The front half of a two-piece piston, this part keeps the two chambers of a 16 mm air cylinder apart. Its front face is the datum. There a sleeve of 6 x 7 mm bears on it round the 5.96 mm rod, and a soft ring, 11.2 to 13.8 mm in diameter, stops it at the end of the stroke. The rear half's hub, 8.8 mm across, presses on it at 5.1 mm. It must carry a bought double-acting seal, 2.2 mm wide and 3.25 mm high in section, and a 6 x 1 mm O-ring against leakage along the rod. Thrust is 173 N in work and 260 N at 15 bar proof; 20,000 a year.

Two seals have to fit in 5.1 mm of length, so their grooves overlap along the axis, one outside the other. The outer groove is 2.65 mm wide with a 10 mm floor. That leaves 3 mm for a seal 3.25 mm high, a light squeeze of 8% for low friction.

The O-ring lies in a recess in the rear face, 7.5 mm across and 1.3 mm deep, which the other half's hub closes. The rod squeezes it by 23%. Between recess and groove 1.25 mm of metal remains.

The front flange is 1.4 mm thick. With 173 N from the soft ring it bends at about 21 MPa, low for 6061. The sleeve bears on 10.2 mm², or 25 MPa at 260 N. The outside is 15.5 mm, so metal stays 0.25 mm clear of the barrel. It is turned, reamed and grooved from bar in line, then faced on its back.

The part in build123d (millimetres):

```python
"""Piston seal half."""

from build123d import *

BORE = 16
EDGE = 0.2
SEAL_GROOVE_D = 10
SEAL_GROOVE_W = 2.65
GLAND_W = 1.3
PISTON_D, SEAL_HALF_L, PISTON_GROOVE_Z, RECESS_D = 15.5, 5.1, 1.4, 7.5
ROD_D = 6
UP = (Align.CENTER, Align.CENTER, Align.MIN)


def section(*corners):
    """Half section of a round piece, from (diameter, z) corners."""
    with BuildSketch(Plane.XZ) as sketch:
        with BuildLine():
            Polyline([(d / 2, z) for d, z in corners], close=True)
        make_face()
    return sketch.sketch


def band(inner, outer, z, width):
    """Half section of a plain ring or groove."""
    return section((inner, z), (outer, z), (outer, z + width), (inner, z + width))


with BuildPart() as half:
    Cylinder(PISTON_D / 2, SEAL_HALF_L, align=UP)
    chamfer(half.edges().filter_by(GeomType.CIRCLE), EDGE)
    Hole(ROD_D / 2)
    revolve(band(SEAL_GROOVE_D, BORE, PISTON_GROOVE_Z, SEAL_GROOVE_W), mode=Mode.SUBTRACT)
    revolve(band(0, RECESS_D, SEAL_HALF_L - GLAND_W, GLAND_W), mode=Mode.SUBTRACT)

result = half.part
```
